We need the repeating link of a 1 m mooring and winch chain: 2.1 million a year, with 1.4 s of line time each.

Take the link's centre as datum, with the pull along x. The two neighbours bear on the inside of its ends at x = ±12 mm. They are 8 mm round there, stand square to this link, and must swing and slide. When the chain is taut they fill the eye from 4 to 12 mm on each side of the centre.

A pocket wheel asks for an 8 mm round section, an inside width of at least 9.6 mm, and an outside width of 27.2 mm nominal, 28.8 mm at most. At the chain's ends the eye also takes a 10 mm shackle pin.

The working pull is 7.85 kN, and the link must survive four times that. It lives in seawater and is handled with bare hands.

The neighbours and the wheel settle the pitch and the section. I use 8 mm wire in stainless steel 316, because rubbing would wear through any coating. It is bent cold, closed through its neighbour and butt welded, which joins the whole section at once and suits 1.4 s a link.

The eye is 11 mm wide. That passes the 10 mm pin, and gives 27 mm outside, or 27.2 mm at the weld. Two half-round crowns of 9.5 mm centre-line radius join straight legs of 13 mm. The legs share the pull: 7,850 / (2 × 50.3) = 78 MPa.

The crowns also bend, most where the neighbours bear: about 0.37 × 7,850 × 9.5 = 27,600 N·mm. Over a section modulus of 50.3 mm³ that is some 550 MPa, and soft 316 yields at about 200 MPa. So the welded chain is pulled to 20 kN before use, which hardens the crowns. This pull also draws each link narrower and longer. The link is therefore bent and welded 12 mm wide and about 23.4 mm long inside, to come out at the 11 and 24 mm drawn here.

The weld sits in the middle of one leg, away from the bent crowns and the rubbing contacts. Its trimmed band is 8.4 mm across and 6 mm long, inside the 8 mm that the neighbours leave free. Sloped shoulders run it down to the wire, so no step catches a hand.

Four times the load still needs a pull test.

The model, in OpenSCAD:

```openscad
// Link. A closed link, long along x and flat in z, with its weld in the +y leg.

$fn = 96;

WIRE = 8;
PITCH = 24;  // the inside length
INSIDE_WIDTH = 11;
WELD_D = 8.4;  // the trimmed butt weld, in the middle of one leg
WELD_LAND = 5;  // the band that the trimmer leaves
WELD_LENGTH = 6;  // the band's length with both shoulders
CROWN_R = (INSIDE_WIDTH + WIRE) / 2;  // on the wire's centre line
LEG = PITCH - INSIDE_WIDTH;  // the straight between the crowns

// Two legs and a crown at each end
module legs() {
    for (y = [CROWN_R, -CROWN_R])
        translate([-LEG / 2, y, 0])
            rotate([90, 0, 90])
                linear_extrude(height = LEG)
                    circle(d = WIRE);
}

module crown() {
    translate([LEG / 2, 0, 0])
        rotate([0, 0, -90])
            rotate_extrude(angle = 180)
                translate([CROWN_R, 0])
                    circle(d = WIRE);
}

// The trimmed band of the weld
module weld() {
    land = WELD_LAND / 2;
    end = WELD_LENGTH / 2;
    translate([0, CROWN_R, 0])
        rotate([0, 90, 0])
            rotate_extrude()
                polygon([
                    [0, -end],
                    [WIRE / 2, -end],
                    [WELD_D / 2, -land],
                    [WELD_D / 2, land],
                    [WIRE / 2, end],
                    [0, end]
                ]);
}

union() {
    legs();
    crown();
    mirror([1, 0, 0]) crown();
    weld();
}
```
